This part closes the drive column of a welding positioner and carries the upright bulkhead that holds the main reducer. Take the column's centre as datum, x along the machine. The column is a box, 150 mm in x and 350 mm in y, with an 8 mm wall. The bulkhead stands on top, 350 mm wide, from x = -80 to -50. Behind it two gussets, 10 mm thick, run back to x = 80 with their outer faces at y = ±175. All are welded on. Hood panels pass at y = ±181, and the hood's front is at x = -100. The bulkhead passes on 7.5 kN of weight and, if the brake slams, 5600 N m about x. Its height is cut to suit your part. One per machine, 150 a year.

Everything here meets on two flat faces, so a plain laser-cut plate of S235 is enough: 180 × 360 × 20 mm with 8 mm corners.

In x it reaches 10 mm past both the bulkhead and the gussets, which gives their welds a land. In y it reaches 5 mm past the column, and stops 1 mm short of the hood panels.

The brake's moment arrives as 5600 / 0.35 = 16 kN, up at one edge and down at the other. The bulkhead's middle is only 6 mm from the middle of the column's front wall. Spread over 100 mm of plate, that is 16,000 × 6 / 6667 mm³ = 14 MPa, so the load passes almost straight into the wall. The gussets stand over the column's side walls in the same way.

The part in build123d (millimetres):

```python
"""Column cap."""

from build123d import *

LEAD_IN = 0.5  # chamfer on bores, pilots and shaft ends
PLATE_CORNER = 8
CAP_T = 20
CAP_LAND = 10
COLUMN_W = 350
COLUMN_CAP_DEPTH = 180


def drill(*patterns):
    """Cuts hole patterns into the piece that is being built."""
    for holes in patterns:
        r = holes.d / 2
        line = [(r, 0), (r, -holes.depth)]
        if holes.kind == "fit":
            line[:1] = [(r + LEAD_IN, 0), (r, -LEAD_IN)]
        elif holes.kind == "countersunk":
            line[:1] = [(holes.sink[0] / 2, 0), (r, r - holes.sink[0] / 2)]
        elif holes.sink:
            line[:1] = [(holes.sink[0] / 2, 0), (holes.sink[0] / 2, -holes.sink[1]), (r, -holes.sink[1])]
        if holes.kind == "tapped" and not holes.through:  # drilled two pitches past the thread
            line += [(holes.core / 2, -holes.depth), (holes.core / 2, -holes.depth - 2 * holes.pitch)]
        cutter = Solid.revolve(Face(Wire.make_polygon([(x, 0, z) for x, z in [(0, 0), *line, (0, line[-1][1])]])), 360, Axis.Z)
        with Locations(*holes.places()):
            add(cutter, mode=Mode.SUBTRACT)


def rounded(w, h, r, at=(0, 0)):
    with BuildSketch() as sketch:
        with Locations(at):
            RectangleRounded(w, h, r)
    return sketch.sketch


def plate(sketch, t, *patterns):
    with BuildPart() as piece:
        extrude(sketch, t)
        drill(*patterns)
    return piece.part


result = plate(rounded(COLUMN_CAP_DEPTH, COLUMN_W + CAP_LAND, PLATE_CORNER), CAP_T)
```
